The front wall of a robot's camera tower is also its main upright. Positions are in mm: y from its centre line, h from its lower edge.

- Foot and cap plates, 170 wide, lie 501 apart. Each is held by three M4 screws, y −65, 0 and 65, running into this part.
- A second upright, a spine 40 wide and 10 thick, is screwed between the same two plates, 167.5 behind this one from middle to middle.
- Top of tower: must stand a 200 N shove, fore or aft.
- Through the wall: two microphones in 21 mm rubber holders at (±43, 407); a motion detector with an M12 barrel at (−43, 329); a radar unit 49 × 60 at (42, 329), held from behind by M3 screws 36 above and below its centre.
- On the back: a circuit board on four M3 screws at y ±60, h 86 and 166.
- Also on the back: eight 5 mm dowel pins locate the tower's skin, at y ±76.4, h 28.5, 176.5, 324.5 and 472.5.
- The front is in full view. Yearly need: 20.

Because the front is in view, every fixing has to come from the back or the edges, and that sets the thickness. In 10 mm plate an M4 thread in the edge keeps 3 mm of metal on each side. The M3 holes and the pin seats stop at most 8.4 mm deep, so none shows in front.

Strength follows from this. If the plate alone resisted the shove as an upright, it would see 200 × 501 / (170 × 10² / 6) = 35 MPa, low for 6061-T6. The screws are the weak place. They sit 5 mm from the plate's faces, so with the plate alone each of the three at the foot would pull 200 × 501 / 5 / 3 = 6.7 kN, more than the 5.1 kN proof load of a class 8.8 M4. The spine is therefore needed: it keeps foot and cap nearly parallel, so the plate bends in an S and the moment at each end is about halved. That leaves some 3.3 kN per screw, even if the plate takes the whole shove.

It is a plain rectangle, 170 × 501 mm, laser-cut with the radar's window 0.3 mm clear all round. Edges are broken on the router. The microphone and pin seats and all threads are made in a jig. The pin seats are 0.02 mm under the dowels' size, for a press fit. Anodising finishes the face.

The model, in CadQuery:

```python
"""Tower front, lying on its face: x is the position y, y is h + 329 (the height above the floor), and the back is at z = 10."""

from math import cos, radians, tan
import cadquery as cq

LEFT, RIGHT = -1, 1
SIDES = (LEFT, RIGHT)


def corners(length, width, centre=(0, 0)):
    return [(centre[0] + a * length / 2, centre[1] + b * width / 2) for a in SIDES for b in SIDES]


PITCH = {2: 0.4, 2.5: 0.45, 3: 0.5, 4: 0.7, 5: 0.8, 6: 1, 8: 1.25}
TAP_DRILL = {2: 1.6, 2.5: 2.05, 3: 2.5, 4: 3.3, 5: 4.2, 6: 5, 8: 6.8}
PRESS = 0.01
CAP_Z = 838
DECK_Z = 321
DRAFT = 1.2  # of the formed walls
TOWER_HALF_W = 85
TOWER_PLATE = 8
FRONT_T = 10
TOWER_Z = (DECK_Z + TOWER_PLATE, CAP_Z - TOWER_PLATE)
TOWER_MID_Z = sum(TOWER_Z) / 2
SKIN_T = 2.5
MICROPHONES, MICROPHONE_D = [(side * 43, 736) for side in SIDES], 21
RADAR_AT, RADAR_SIZE, RADAR_HOLES = (42, 658), (49, 60), [(0, -36), (0, 36)]
DETECTOR_FRONT = (-43, 658)
DETECTOR_HOLE = 12.5
RAIL_SIZE = (10, 480, 12)
RAIL_PINS = (-222, -74, 74, 222)
RAIL_GAP = 0.8
PIN_D = 5
PIN_DEPTH = 7
PIN_DRILL = 4.8
PIN_POINT = 1.4
FRONT_EDGE_Y = (-65, 0, 65)
FRAME_THREAD = 10
BLIND_THREAD = 6  # in the back of the tower's front
TOWER_BOARD_Z = 455
TOWER_BOARD_HOLES = corners(120, 80, (0, TOWER_BOARD_Z))


def pilot_depth(thread, depth):
    return depth + 2 * PITCH[thread]


def tapped(body, plane, points, thread, depth):
    """Blind tapped holes."""
    return (
        body.copyWorkplane(cq.Workplane(plane))
        .pushPoints(points)
        .hole(thread, depth)
        .pushPoints(points)
        .hole(TAP_DRILL[thread], pilot_depth(thread, depth))
    )


BACK = cq.Plane((0, 0, FRONT_T), (1, 0, 0), (0, 0, 1))
# The rails' middle lines follow the drafted walls, inside the skin.
RAIL_Y = (
    TOWER_HALF_W
    - (RAIL_GAP + RAIL_SIZE[0] / 2) * tan(radians(DRAFT))
    - (SKIN_T + RAIL_SIZE[2] / 2) * cos(radians(DRAFT))
)
PIN_SEATS, PIN_SEAT = [(side * RAIL_Y, TOWER_MID_Z + z) for side in SIDES for z in RAIL_PINS], PIN_D - 2 * PRESS
RADAR_THREADS = [(RADAR_AT[0] + x, RADAR_AT[1] + y) for x, y in RADAR_HOLES]

radar_opening = (
    cq.Workplane("XY")
    .center(*RADAR_AT)
    .rect(RADAR_SIZE[0] + 0.6, RADAR_SIZE[1] + 0.6)
    .extrude(FRONT_T)
    .edges("|Z")
    .fillet(1)
)

pin_floor = FRONT_T - PIN_DEPTH
pin_hole = (
    cq.Workplane("XZ")
    .polyline([
        (0, FRONT_T),
        (PIN_SEAT / 2, FRONT_T),
        (PIN_SEAT / 2, pin_floor),
        (PIN_DRILL / 2, pin_floor),
        (0.1, pin_floor - PIN_POINT),
        (0, pin_floor - PIN_POINT),
    ])
    .close()
    .revolve(360, (0, 0, 0), (0, 1, 0))
)

front = (
    cq.Workplane("XY")
    .center(0, TOWER_MID_Z)
    .rect(2 * TOWER_HALF_W, TOWER_Z[1] - TOWER_Z[0])
    .extrude(FRONT_T)
    .cut(radar_opening)
    .copyWorkplane(cq.Workplane(BACK))
    .pushPoints(MICROPHONES)
    .hole(MICROPHONE_D)
    .pushPoints([DETECTOR_FRONT])
    .hole(DETECTOR_HOLE)
)
for x, y in PIN_SEATS:
    front = front.cut(pin_hole.translate((x, y, 0)))

for way, z in zip(SIDES, TOWER_Z):
    edge = cq.Plane((0, z, FRONT_T / 2), (1, 0, 0), (0, way, 0))
    front = tapped(front, edge, [(y, 0) for y in FRONT_EDGE_Y], 4, FRAME_THREAD)
front = tapped(front, BACK, [*TOWER_BOARD_HOLES, *RADAR_THREADS], 3, BLIND_THREAD)

result = front
```
